A robot's round white shell has a tinted window low at the front. Behind it this part hides the works, holds the pane, and leaves clear views for a lamp and a camera.

Datum: the lower edge of the shell's opening, on its centre line.

- Opening: 150 mm wide at the bottom, 126 mm at the top, 75 mm high, with 7 mm corners.
- The shell is 3 mm thick and curves at about 187 mm radius inside, slightly tapered.
- The 3 mm pane fills the opening and must lie flush with the shell outside.
- Depth camera: a face of 90 × 25 mm centred 23 mm up, 9.5 mm behind this part, looking out 12° downward.
- Lamp: lights a diffuser 76 mm wide, which is fixed behind this part from 40 to 71 mm up. Lamp light must not reach the camera.
- No screws may show.

The pane needs something to lie on, and the shell's edge is only 3 mm thick. So the mask is a curved black sheet that laps 8 mm behind the shell all round and is bonded there. The pane is bonded to its front. With a 0.15 mm glue line at each joint, the pane comes out flush.

It follows the shell's curve, so it is vacuum formed from ABS and then routed. At 2 mm it is stiff once bonded along its edge.

Two openings are cut. The camera's is 108 × 30 mm, 9 mm wider than its face at each end. It is centred 20 mm up, a little lower than the face, because the view falls 2 mm on its way to the mask. Seen from straight ahead, its top is level with the face's upper edge, and its bottom lies 5.6 mm below the lower one. The lamp's is 62 × 23 mm, centred 54 mm up, so the diffuser overlaps it on every side and can be glued on.

Between them stays a bar 7.5 mm high. It separates the two views and gives a foam strip a place to stick, to stop light leaking behind the mask.

CAD program (CadQuery, mm):

```python
"""Waist mask. The origin is on the shell's axis at floor level, z is up and the front faces -y; the datum, the opening's lower edge, is at z = 403."""

import cadquery as cq

BOND = 0.15  # glue line
WALL = 3
LOW_RING_Z = (338, 384)
MID_RING_Z = (597, 637)
WAIST_SIDE = [(193.5, LOW_RING_Z[1]), (190, 440), (187.5, MID_RING_Z[0])]
WAIST_BEND = 900  # radius at the middle corner
WAIST_PANE = (75, 63, 403, 478, 7)
MASK_LAP, LINER_T = 8, 2
WAIST_LIGHTS = [(0, 457, 62, 23)]
DEPTH_SLOT = [(0, 423, 108, 30)]
MASK_DEPTH = WALL + BOND
REACH = 270  # from the body's axis to beyond the front


def side_at(depth):
    """The points of the waist's side, at that depth under the skin: end, arc start, middle and end, end."""
    low, corner, high = [cq.Vector(*point) for point in WAIST_SIDE]
    up = cq.Vector(0, 0, 1)
    n1 = up.cross(corner - low).normalized()
    n2 = up.cross(high - corner).normalized()
    centre = corner - (n1 + n2) * (WAIST_BEND / (1 + n1.dot(n2)))
    arc = [centre + n * (WAIST_BEND + depth) for n in (n1, (n1 + n2).normalized(), n2)]
    return [(p.x, p.y) for p in (low + n1 * depth, *arc, high + n2 * depth)]


def opening(x, z, width, height, r=2):
    """A cutter for a rounded opening, drawn out from the body's axis to the front."""
    return cq.Workplane("XZ").center(x, z).rect(width, height).extrude(REACH).edges("|Y").fillet(r)


# the sheet follows the shell's side
outer = side_at(MASK_DEPTH)
inner = side_at(MASK_DEPTH + LINER_T)[::-1]
sheet = (
    cq.Workplane("XZ")
    .moveTo(*outer[0])
    .lineTo(*outer[1])
    .threePointArc(outer[2], outer[3])
    .lineTo(*outer[4])
    .lineTo(*inner[0])
    .lineTo(*inner[1])
    .threePointArc(inner[2], inner[3])
    .lineTo(*inner[4])
    .close()
    .revolve(360, (0, 0, 0), (0, 1, 0))
)

# the mask laps over the pane's edge all round
below, above, z0, z1, r = WAIST_PANE
outline = (
    cq.Workplane("XZ")
    .polyline([(below, z0), (above, z1), (-above, z1), (-below, z0)])
    .close()
    .offset2D(-r)
    .offset2D(r + MASK_LAP)
    .extrude(REACH)
)

result = sheet.intersect(outline)
for hole in WAIST_LIGHTS + DEPTH_SLOT:
    result = result.cut(opening(*hole))
```
